The rotor of our 24,000 rpm induction motor has a cage of 22 round copper bars, 4.5 mm thick, on a 54 mm circle. At each end of the iron a ring must join all the bars electrically and hold them. The joints are brazed and need 0.1 mm on the diameter for the filler.

From the end of the iron outward, the bars stand out by 8 mm. At the front, a 48 mm shoulder on the shaft stops the ring at the same 8 mm. The shaft is 40.05 mm across here and shall centre the cage. The iron is ground to 61.2 mm after brazing, and the wheel must not touch the ring. The fixed winding leaves a 64 mm opening round the ring.

The motor has four poles and peaks at 7.2 Nm. Two rings go into each spindle, so we need 3,000 a year.

Spinning decides the material. The rim runs at π × 0.0608 × 400 = 76 m/s, which puts 8,900 × 76² = 52 MPa into a thin ring. Across a bar hole only 5.8 of 10.4 mm remain, so up to about 94 MPa if the braze carries nothing. Plain copper, softened by brazing, can yield below 70 MPa. CuCr1Zr stays stronger and still conducts well.

The ring is turned from tube and drilled.

- **Thickness:** 8 mm, as far as the bars reach. A ring between 22 bars of a four-pole cage carries 1.8 times a bar's current. Its 83 mm² is five times a bar's section, so the current is less dense than in the bars.
- **Holes:** 22 of 4.6 mm, for the brazing gap.
- **Outside:** 60.8 mm, so the copper lies 0.2 mm below the ground iron.
- **Bore:** 40.08 mm, 0.03 mm over the shaft. Both rings are bored in line with the iron after brazing, which centres the cage.

The part in OpenSCAD (millimetres):

```openscad
// End ring.

$fn = 96;

ROTOR_BORE = 40;
ROTOR_SHRINK = 0.05;
BARS = 22;
BAR_D = 4.5;
BAR_PCD = 54;
BRAZE_GAP = 0.1;
RING_D = 60.8;
RING_T = 8;
RING_BORE = ROTOR_BORE + ROTOR_SHRINK + 0.03;  // centres the cage on the shaft

eps = 0.01;

module ring_of(pcd, count, start = 0) {
    for (k = [0 : count - 1])
        rotate([0, 0, start + 360 * k / count])
            translate([pcd / 2, 0, 0])
                children();
}

module rod(d, z0, z1) {
    translate([0, 0, z0])
        cylinder(d = d, h = z1 - z0);
}

difference() {
    rod(RING_D, 0, RING_T, $fn = 192);
    rod(RING_BORE, -eps, RING_T + eps, $fn = 192);

    // bar holes
    ring_of(BAR_PCD, BARS)
        rod(BAR_D + BRAZE_GAP, -eps, RING_T + eps);
}
```
